- Intermediate gear between a steering column and the steered wheel of a floor scrubber. It makes the wheel turn the same way as the driver's hands.
- Driven by an 18-tooth pinion, module 3, 20°, at 54 mm centres.
- Drives a 72-tooth wheel at 135 mm centres.
- Heights from the wheel's lower face: wheel teeth 0 to 25 mm, pinion teeth 2 to 26. A turning plate lies directly under the wheel, and a fixed collar 29.3 mm up.
- Runs on a fixed 20 mm stud, on a flanged plastic bush: outside 23 mm, sleeve 20 long, flange 30 x 1.5 below.
- Worst load: 68 N m of hand torque at the pinion, either way.
- One full turn each way at most. Greased, some damp. 300 a year.

The two centre distances fix the pitch diameter at 54 mm, so this gear also has 18 teeth of module 3. It then changes the direction and leaves the ratio alone.

The hand torque gives 68 / 0.027 = 2,500 N at the teeth. I make the gear 22 mm wide and set it 7 mm above the wheel's lower face, which keeps bush and clip off the turning plate. It still meshes over 18 mm with the wheel. Tooth bending is 2,500 / (18 x 3 x 0.31) = 150 MPa, and it reverses, so I use C45 steel.

The 23 mm bore takes the bush and leaves nearly 12 mm of steel under the tooth roots. The bush sees up to twice the tooth force, about 5 kN or 13 MPa. Rim and bore are turned in one chucking so that the teeth, hobbed afterwards, run true. Then it is blackened.

The model, in CadQuery:

```python
"""Idler. Turns the steered wheel the way that the driver's hands turn. z = 0 is its own lower face, 7 mm above that of the 72-tooth wheel."""

import math
import cadquery as cq

MODULE, PINION_TEETH, BACKLASH = 3, 18, 0.15
BUSH_SEAT = 23
IDLER_FACE = 22


def spur_teeth(teeth):
    """Involute outline, 20 degrees, with a tooth on +x."""
    pitch, alpha = MODULE * teeth / 2, math.radians(20)
    base, root, tip = pitch * math.cos(alpha), pitch - 1.25 * MODULE, pitch + MODULE
    foot = max(base, root)

    def flank(r, side, k):
        roll = math.acos(min(base / r, 1))
        a = 2 * math.pi * k / teeth + side * ((math.pi * MODULE / 2 - BACKLASH) / (2 * pitch) + math.tan(alpha) - alpha - math.tan(roll) + roll)
        return r * math.cos(a), r * math.sin(a)

    shape = cq.Workplane("XY").moveTo(*flank(root, -1, 0))
    for k in range(teeth):
        rising, falling = (
            [flank(foot + (tip - foot) * f, side, k) for f in (0, 0.15, 0.4, 0.7, 1)]
            for side in (-1, 1)
        )
        falling.reverse()
        if foot > root:
            shape = shape.lineTo(*rising[0])
        shape = shape.spline(rising[1:], includeCurrent=True)
        shape = shape.lineTo(*falling[0]).spline(falling[1:], includeCurrent=True)
        if foot > root:
            shape = shape.lineTo(*flank(root, 1, k))
        shape = shape.lineTo(*flank(root, -1, k + 1))
    return shape.close()


result = (
    spur_teeth(PINION_TEETH)
    .extrude(IDLER_FACE)
    .faces(">Z")
    .workplane(origin=(0, 0, IDLER_FACE))
    .hole(BUSH_SEAT)
)
```
